The sensor head of an indoor robot bridges two hollow legs, which end 105.5 mm to each side of the middle, and continues their outline: radius 325 about the robot's vertical axis in front, a back that leans from 191 mm ahead of that axis at 345 mm height to 256 mm ahead at 507 mm, and a top that falls forward from there by 8°. It carries a scanner's bracket on four M4 screws (252 mm ahead, 18 mm to each side, 424 and 445 mm high), of which the lower two hold a camera's bracket too, lets a 47 mm scanner out through its roof 290 mm ahead, passes cables into both legs, and holds a removable front cover at a plane 295 mm ahead by M4 screws 85 mm to each side, 410 and 465 mm high. Staff may push the robot by it with 75 N; 50 a year are made, for indoor use.

A hollow body with bosses, tubes and a leaning back would need a costly mould with slides. For fifty a year it is printed from PA12 powder, with 3.5 mm walls, then painted together with the legs.

The front is open at the cover's plane, so sensors and leads go in from there. Each end has a 4 mm wall with a passage through it. A collar on the leg enters this passage and is bonded, and the cables run through the collar. The passage begins 3 mm behind the cover's plane, which leaves a free strip of 3 x 4 mm, 108 mm long, at the front of each end wall. With only 1 mm there, a push of a few newtons would bend or break the strip before the leg is bonded in; 3 mm bears nine times as much from the front. The legs' designer is asked to move the front of each collar, and of the bore through it, back by 2 mm, since the collar would otherwise foul the strip by 1.5 mm.

Four 13 mm tubes cross the head for the cover's screws. These go in from behind and bear on 5 mm of material, so none shows in front. Four 12 mm bosses stand on the back wall for the sensor brackets, with 5.6 mm holes, 11 mm deep, for heat-set M4 inserts. The roof's hole is 48.5 mm, which leaves 0.75 mm round the scanner.

CAD program (CadQuery, mm):

```python
"""Head."""

import math
import cadquery as cq

BASE_R = 325
DECK_Z = 148
SEAM = 1
ARCH_BACK, ARCH_LEAN, ARCH_TOP, TOP_SLOPE, TOP_ROUND = -111, 22, 507, 8, 20
LEG_INSIDE, LEG_CLOSE, CHIN_Z, BROW_Z = 237, 16.5, 345, 373
EDGE_R, HEEL_R = 6, 36
ARCH_WALL = 3.5
FACE_HALF, FACE_TOP, FACE_X = 105, 489, -295  # the head's front cover
JOINT_Y = FACE_HALF + SEAM / 2
JOINT_WALL = 4
JOINT_Z = (368, 488)
JOINT_EDGE = 13
FACE_SCREWS = [(y, z) for y in (-85, 85) for z in (410, 465)]
SCANNER_X = -290
SCANNER_TOP = 545
SCANNER_D = 47
BOSS_X = -252
BOSS_Y = 18
SCANNER_BOSS_Z = 445
CAMERA_BOSS_Z = 424
CLEAR = {3: 3.4, 4: 4.5, 5: 5.5, 6: 6.6}
INSERT_D = {4: 5.6, 6: 8}
SIDES = (-1, 1)


def tan(a):
    return math.tan(math.radians(a))


def back_x(z):
    return ARCH_BACK - (z - DECK_Z) * tan(ARCH_LEAN)


def leg_y(z):
    return LEG_INSIDE - (z - DECK_Z) * tan(LEG_CLOSE)


def rods_x(points, d, x0, x1):
    return cq.Workplane("YZ", origin=(x0, 0, 0)).pushPoints(points).circle(d / 2).extrude(x1 - x0)


def arch_body(wall=0.0):
    """The head's part of the arch, as a solid: its front is a cylinder about the robot's vertical axis, its back leans forward (toward -x), and its underside is an arc from brow to brow. With wall: the room inside."""
    front, under = -BASE_R - 20, CHIN_Z - 30
    top_x = back_x(ARCH_TOP)
    rise = BROW_Z - CHIN_Z
    chin_r = (leg_y(BROW_Z) ** 2 + rise**2) / (2 * rise)

    side = (
        cq.Workplane("XZ")
        .polyline([
            (front, under),
            (back_x(under), under),
            (top_x, ARCH_TOP),
            (front, ARCH_TOP - (top_x - front) * tan(TOP_SLOPE)),
        ])
        .close()
    )
    if wall:
        side = side.offset2D(-wall)
    body = side.extrude(JOINT_Y + 25, both=True).edges(">Z").fillet(TOP_ROUND - wall)

    body = body.intersect(cq.Workplane("XY").circle(BASE_R - wall).extrude(SCANNER_TOP))
    body = body.intersect(
        cq.Workplane("YZ", origin=(0, 0, CHIN_Z + chin_r)).circle(chin_r - wall).extrude(front)
    )
    return (
        body
        .edges(cq.selectors.NearestToPointSelector((-BASE_R, 0, ARCH_TOP)))
        .fillet(EDGE_R - wall)
        .edges(cq.selectors.NearestToPointSelector((back_x(CHIN_Z), 0, CHIN_Z)))
        .fillet(HEEL_R - wall)
    )


SENSOR_BOSSES = [(s * BOSS_Y, z) for z in (SCANNER_BOSS_Z, CAMERA_BOSS_Z) for s in SIDES]


def face_zone(gap, half):
    return cq.Workplane("XY", origin=(FACE_X - 50, -half, 300)).box(
        50, 2 * half, FACE_TOP + gap - 300, centered=False
    )


def passage(y0, y1):
    """The way from the head into a leg, between two values of y."""
    low, high = JOINT_Z
    return (
        cq.Workplane("XZ", origin=(0, y1, 0))
        .polyline([
            (FACE_X + 3, low),  # 3 mm of the end wall stay in front
            (back_x(low) - JOINT_EDGE, low),
            (back_x(high) - JOINT_EDGE, high),
            (FACE_X + 3, high),
        ])
        .close()
        .extrude(y1 - y0)
        .edges("|Y and (not >X)")
        .fillet(6)
        .edges(">X")
        .fillet(HEEL_R - JOINT_EDGE + 1)
    )


def slab(y0, y1):
    return cq.Workplane("XY", origin=(-BASE_R - 10, y0, 0)).box(
        BASE_R + 10, y1 - y0, SCANNER_TOP, centered=False
    )


# The room inside: end walls toward the legs, tubes for the cover's screws, and bosses for the sensor brackets
room = (
    arch_body(ARCH_WALL)
    .intersect(slab(JOINT_WALL - JOINT_Y, JOINT_Y - JOINT_WALL))
    .cut(rods_x(FACE_SCREWS, 13, -BASE_R, 0))
    .cut(rods_x(SENSOR_BOSSES, 12, BOSS_X, 0))
)

scanner_hole = (
    cq.Workplane("XY", origin=(SCANNER_X, 0, FACE_TOP + 2))
    .circle((SCANNER_D + 1.5) / 2)
    .extrude(SCANNER_TOP - FACE_TOP - 2)
)

result = (
    arch_body()
    .intersect(slab(-JOINT_Y, JOINT_Y))
    .cut(room)
    .cut(face_zone(SEAM / 2, JOINT_Y + 1))
    .cut(passage(-JOINT_Y, JOINT_WALL - JOINT_Y))
    .cut(passage(JOINT_Y - JOINT_WALL, JOINT_Y))
    .cut(scanner_hole)
    .cut(rods_x(FACE_SCREWS, CLEAR[4], FACE_X, 0))
    .cut(rods_x(FACE_SCREWS, 8.5, FACE_X + 5, 0))
    .cut(rods_x(SENSOR_BOSSES, INSERT_D[4], BOSS_X, BOSS_X + 11))
)
```
